A stand that carries a rocking nail box is held down on a platform floor by two feet, left and right. Distances run backward from the front fixing point, and inward from the line of fixing points.

- M8 threaded inserts lie under the floor at 0 and 356 mm.
- At 56 mm an M8 bolt comes up from below, through the 5 mm floor, and holds a strip that hangs there.
- The stand's side plate, 8 mm thick, is welded on, from 43 to 310 mm back and 28 to 36 mm inward.
- On the right, a block for an air cylinder is welded on, from 564 to 608 mm back and 40 to 64 mm inward. The cylinder pulls it up with as much as 900 N and forward with 420 N, 38 mm above the piece.

24 a year; one pattern for both sides is preferred.

The outline follows from what stands on it. Flat bar of S235, 90 mm wide, reaches 72 mm inward, past the cylinder block with room for its weld, and 18 mm outward round the bolts. Sawn to 640 mm, it starts 14 mm before the front bolt and ends 18 mm behind the block.

Two 9 mm holes take the M8 bolts into the inserts. Between them is a tapped M8 hole for the bolt from below, so nobody needs to hold a nut. All holes go straight through, so the same piece turned over serves the other side.

The cylinder sets the thickness. Its 900 N upward pull acts 230 mm behind the last bolt, 207,000 N·mm, and the forward pull adds 420 × 43 = 18,000. At that hole 10 mm plate has 1,350 mm³ and sees about 170 MPa, within S235's 235. The foot is zinc plated with the stand.

CAD program (CadQuery, mm):

```python
"""Stand foot, drawn for the right side. The origin is the middle of the bar, x runs outward and y backward; the front fixing point is at x = 27, y = -306."""

import cadquery as cq

CLEAR = {3: 3.4, 4: 4.5, 5: 5.5, 6: 6.6, 8: 9, 10: 11, 12: 13.5, 16: 17.5}  # ISO 273 medium

FRAME_TUBE = (60, 60, 4)
PLATFORM = (2400, 880)
PLATFORM_Y = 90
PLATFORM_MIDDLE = 50
PLATFORM_FRONT = PLATFORM_Y - (PLATFORM[1] - FRAME_TUBE[0]) / 2
OUTLET_Y = -250
STAND_FOOT, STAND_FOOT_AT, STAND_BOLT_X, STAND_BOLT_Y = (90, 640, 10), (338, 0), 365, (PLATFORM_FRONT + 14, PLATFORM_MIDDLE)


def make_stand_foot():
    return (
        cq.Workplane("XY")
        .box(*STAND_FOOT)
        .faces(">Z")
        .workplane(origin=(0, 0, 0))
        .pushPoints([(STAND_BOLT_X - STAND_FOOT_AT[0], y - STAND_FOOT_AT[1]) for y in STAND_BOLT_Y])
        .hole(CLEAR[8])
        .pushPoints([(STAND_BOLT_X - STAND_FOOT_AT[0], OUTLET_Y - STAND_FOOT_AT[1])])
        .hole(8)
    )


result = make_stand_foot()
```
